- Seven equal rings set the spacing of the fixed vane discs at a turbomolecular pump's outlet. Need: 10,500 a year.
- Datum: the face that clamps the vane disc before it; the next ring's datum lies 5.5 mm on.
- Vane discs: 0.5 mm thick, 107.8 mm across, made in halves; their rims need at least 1.5 mm of seat and must stay centred.
- Housing bore round the stack: 111 mm.
- Rotor blades inside: 103 mm across, from 1 to 3 mm after the datum, at 60,000 rpm. Sideways play is 0.15 mm.
- Gas that creeps back between stack and housing must be drawn off at every ring.
- Venting air comes through the housing wall 2.5 mm after one ring's datum. It must reach the rotor from all round.
- Clamping load: 280 N along the axis. High vacuum.

The rings must centre each other, hold split discs and let gas through. Each has a shelf 5.0 mm from the datum for the vane rim, and a lip 2 mm long and 108 mm inside that keeps both halves together. The next ring's 107.9 mm step enters the lip and clamps the rim.

The step is 3.8 mm long but the lip covers only 1.5 mm of it. What remains is a ring channel 2.3 mm high against the housing. Twelve holes of 1.5 mm, centred at 2.6 mm, join it to the blade row. They draw off creeping gas and spread the venting air round the rotor.

The 104 mm bore leaves 0.5 mm at the blade tips. The outside, 110.94 mm, slides into the housing.

Height errors add up over seven rings, so the faces are turned parallel from tube. 6061-T6 machines cleanly and carries heat from ring to ring along the stack; 280 N stresses the shelf by under 1 MPa.

CAD program (build123d, mm):

```python
"""Outlet spacer."""

from collections import namedtuple
from build123d import *

SLIP = 0.06
Stage = namedtuple("Stage", "count pitch root_d blades height angle thick vanes vane_angle")
INLET = Stage(count=1, pitch=13, root_d=46, blades=24, height=7, angle=35, thick=0.8, vanes=34, vane_angle=32)
OUTLET = Stage(count=7, pitch=5.5, root_d=76, blades=42, height=2, angle=14, thick=0.6, vanes=48, vane_angle=17)
SHEET = 0.5
STACK_D, SPACER_BORE, NEST_D, NEST_LIP, NEST_STEP = 111, 104, 108, 2, 3.8  # the step is longer than the lip, which leaves a ring channel
BREATHER_D, BREATHER_Z, BREATHERS = 1.5, 2.6, 12  # in the outlet spacers: they pump off the gas that creeps back behind the column, and let the venting air in
SPRING_BORE = 106
SPRING_L, SPRING_STOP = 2.3, 0.5  # for the inlet ring's step, which a spring sits round; not used in this ring
NEST = [(NEST_D - 0.1, 0), (NEST_D - 0.1, NEST_STEP), (STACK_D - SLIP, NEST_STEP)]
SPRING_NEST = [(SPRING_BORE - 0.3, SPRING_STOP), (SPRING_BORE - 0.3, SPRING_L), (STACK_D - SLIP, SPRING_L)]


def radial(angle, radius, z):
    """A plane on the pump's side, its z outward and its y upward."""
    out = Vector(1, 0, 0).rotate(Axis.Z, angle)
    return Plane(origin=out * radius + (0, 0, z), x_dir=out.rotate(Axis.Z, 90), z_dir=out)


BREATHER_FACES = [radial(45 + 360 / BREATHERS * i, STACK_D / 2, BREATHER_Z) for i in range(BREATHERS)]


def turned(outside, inside=None):
    """The solid of revolution between two contours."""
    corners = outside + (inside or [(0, outside[0][1]), (0, outside[-1][1])])[::-1]
    with BuildPart() as body:
        with BuildSketch(Plane.XZ) as section:
            Polygon(*[(d / 2, z) for d, z, *_ in corners], align=None)
            for d, z, size in (c for c in corners if len(c) == 3):
                chamfer(section.vertices().sort_by_distance((d / 2, z, 0))[0], size)
        revolve(axis=Axis.Z)
    return body.part


def spacer_contours(stage):
    """Each ring's lip takes a stator's rim, and the step of the next ring clamps it."""
    seat = stage.pitch - SHEET
    step = SPRING_NEST if stage is INLET else NEST
    return (step + [(STACK_D - SLIP, seat + NEST_LIP, 0.3)],
            [(SPACER_BORE, step[0][1]), (SPACER_BORE, seat), (NEST_D, seat), (NEST_D, seat + NEST_LIP, 0.3)])


with BuildPart() as spacer:
    add(turned(*spacer_contours(OUTLET)))
    with Locations(*BREATHER_FACES):
        Hole(BREATHER_D / 2, STACK_D - SPACER_BORE)

result = spacer.part
```
